- Job: holds the lower right corner, seen from outside, of a removable side door on a rooftop fan cabinet, and ties the door post's lip to the floor.
- Datum: X 0 at the side face of the post's rebate, running toward the door's middle; Y 0 at the back of the rebate's lip, running into the cabinet; Z 0 on the floor.
- The lip covers X 0 to 20, with 4 mm fixings at X 10, Z 32 and 91.
- The floor has a 4 mm fixing at X 82, Y 14.
- The door's M6 bolt arrives at X 28, Z 32, with an 11 mm spacer round it that must bear on this part at Y 0.
- Load: a quarter of the doors' total, about 35 N of suction and 15 N of weight, plus the bolt's clamping.
- Damp outdoor air. 1,200 a year.

The door bolt needs a firm seat just beyond the post's thin lip. I make an angle of 2 mm galvanised sheet, laser-cut and folded once. Its upright lies flat on the back of the lip and its foot, 24 mm deep overall, lies on the floor.

The upright is 95 mm wide at the floor and narrows to 17 mm at its 100 mm height, so the upper arm stays hidden behind the 20 mm lip. Two rivets hold that arm. The third, in the foot, sits 72 mm along from them, which keeps the bracket from twisting when the bolt is tightened.

The bolt's hole is 8.7 mm, for an M6 clinch nut pressed in from behind, so nobody has to hold a nut inside the cabinet. The spacer clears the lip's edge by 2.5 mm and bears on 2 mm sheet.

CAD program (CadQuery, mm):

```python
"""Right bracket, seen from outside the cabinet.

The origin is at X 2, Y 1, Z 0 of the brief's datum. Here x runs toward the door's middle,
y up from the floor and z into the cabinet: x = X - 2, y = Z, z = Y - 1.
"""

import cadquery as cq

SKIN, PLATE = 1.2, 2  # sheet for the cabinet's panels and for this bracket
RIVET_HOLE, RIVET_FREE = 4.2, 4.8  # where a rivet swells, and under its head, which takes up the tolerance of the bends
CLINCH = (8.7, 11, 4)
LENGTH = 610
HEIGHT = 635
END = LENGTH / 2 - SKIN
POST = 58
JAMB = END - POST
BRACKET = [(0, -PLATE), (95, -PLATE), (95, 16), (52, 16), (17, 55), (17, 100), (0, 100)]
BRACKET_RIVETS, BRACKET_NUT = [(8, 32), (8, 91)], (26, 32)
BRACKET_FOOT, BRACKET_FOOT_RIVET = 23, (80, 13)


def rounded(points, r, height):
    return (
        cq.Workplane("XY", origin=(0, 0, -height))
        .polyline(points)
        .close()
        .extrude(2 * height)
        .edges("|Z")
        .fillet(r)
    )


def pierce(plane, places, d):
    """Cutter for holes through the sheet at these places of the plane."""
    return cq.Workplane(plane).pushPoints(places).circle(d / 2).extrude(8, both=True)


# Bent sheet: the foot lies on the floor, y = 0, and reaches into the cabinet along z
bracket = (
    cq.Workplane("YZ")
    .polyline([
        (0, BRACKET_FOOT),
        (0, -PLATE / 2),
        (HEIGHT, -PLATE / 2),
        (HEIGHT, PLATE / 2),
        (PLATE, PLATE / 2),
        (PLATE, BRACKET_FOOT),
    ])
    .close()
    .extrude(JAMB)
)
bracket = bracket.edges(cq.selectors.NearestToPointSelector((JAMB / 2, 0, -PLATE / 2))).fillet(2 * PLATE)
bracket = bracket.edges(cq.selectors.NearestToPointSelector((JAMB / 2, PLATE, PLATE / 2))).fillet(PLATE)

bracket = (
    bracket.intersect(rounded(BRACKET, 1.5, BRACKET_FOOT))
    .cut(pierce("XY", BRACKET_RIVETS, RIVET_HOLE))
    .cut(pierce("XZ", [BRACKET_FOOT_RIVET], RIVET_FREE))
    .cut(pierce("XY", [BRACKET_NUT], CLINCH[0]))
)

result = bracket
```
